The power electronics in a tracked robot's hull, 2.5 kg in nine cased units and a circuit board, must go in as one unit through a front opening 378 mm wide and rest on two cross members. From the centre line and the front member's M5 threads at (±45, 0), the rear ones lie at (±45, 278). The units have 2 mm ears with M4 clearance holes at (±118; −32, 122), (−118; 163, 257), (0; −39, 35, 68, 152), (−28; 73, 147), (−8; 178, 258), (32; 85, 143) and (60; 68, 132), and the board's M3 pillars stand at (49 and 159; 165, 235). The hull is dry inside but shakes; 30 a year.

Everything should be wired on the bench and then slid in, so every fixing must work from above. That calls for threads in the plate and no loose nuts underneath.

I use 6 mm 5052-H32, laser-cut, drilled and tapped. An M4 × 8 screw through a 2 mm ear then has 6 mm of thread, one and a half diameters, which suits aluminium on a shaking vehicle. That depth saves the thread from stripping, but does not keep a screw from working loose, so the unit screws, the pillars' studs and the four screws into the cross members are set with medium thread lock. The plate is left bare, because it stays dry.

It measures 340 × 350 mm, which passes the opening with 19 mm on each side and still holds the outermost pillars 11 mm from its edge. Four 5.5 mm holes take the screws into the cross members. It weighs 1.9 kg.

The model, in CadQuery:

```python
"""Electronics tray.

x runs to the robot's left, y to the rear, z up from the tray's underside.
The front cross member's threads, the brief's datum, lie at y = -350.
"""

import cadquery as cq

SIDES = (-1, 1)  # here a unit's front and rear screw
CLEAR = {3: 3.4, 4: 4.5, 5: 5.5, 6: 6.6, 8: 9.0, 10: 11.0, 12: 13.5, 20: 21.0}  # ISO 273 medium, but fine for M20


def grid_of(xs, ys):
    return [(x, y) for x in xs for y in ys]


CROSS_Y = (-350, -72)
TRAY, TRAY_T, TRAY_Y = (340, 350), 6, -230
TRAY_SCREWS_X = (-45, 45)
CONTROLLER, CONTROLLER_AT = (90, 140, 45), [(-118, -305), (118, -305)]
CONVERTER, CONVERTER_AT = (74, 80, 32), (-118, -140)
CONTACTOR, CONTACTOR_AT = (52, 60, 62), (0, -352)
FUSE_HOLDER, FUSE_AT = (30, 70, 28), (0, -240)
SMALL_FUSE, SMALL_FUSE_AT = (20, 60, 22), (-28, -240)
RECEIVER, RECEIVER_AT = (44, 66, 20), (-8, -132)
RELAY, RELAY_AT = (28, 44, 26), (32, -236)
RESISTOR, RESISTOR_AT = (20, 50, 16), (60, -250)
UNIT_EAR = 7  # from a unit's case to its screws
BOARD_AT = (104, -150)
BOARD_HOLES = grid_of((-55, 55), (-35, 35))


def unit_screws(size, at=(0, 0)):
    return [(at[0], at[1] + way * (size[1] / 2 + UNIT_EAR)) for way in SIDES]


TRAY_UNITS = [(CONTROLLER, CONTROLLER_AT[0]), (CONTROLLER, CONTROLLER_AT[1]), (CONVERTER, CONVERTER_AT),
              (CONTACTOR, CONTACTOR_AT), (FUSE_HOLDER, FUSE_AT), (SMALL_FUSE, SMALL_FUSE_AT), (RECEIVER, RECEIVER_AT), (RELAY, RELAY_AT),
              (RESISTOR, RESISTOR_AT)]
UNIT_SCREWS = [point for size, at in TRAY_UNITS for point in unit_screws(size, at)]
TRAY_POSTS = [(BOARD_AT[0] + x, BOARD_AT[1] + y) for x, y in BOARD_HOLES]
TRAY_SCREWS = grid_of(TRAY_SCREWS_X, CROSS_Y)

tray = (
    cq.Workplane("XY")
    .center(0, TRAY_Y)
    .rect(*TRAY)
    .extrude(TRAY_T)
    .edges("|Z")
    .fillet(8)
    .faces(">Z")
    .workplane(origin=(0, 0, TRAY_T))
    .pushPoints(TRAY_SCREWS)
    .hole(CLEAR[5])
    .pushPoints(UNIT_SCREWS)
    .hole(4)
    .pushPoints(TRAY_POSTS)
    .hole(3)
)

result = tray
```
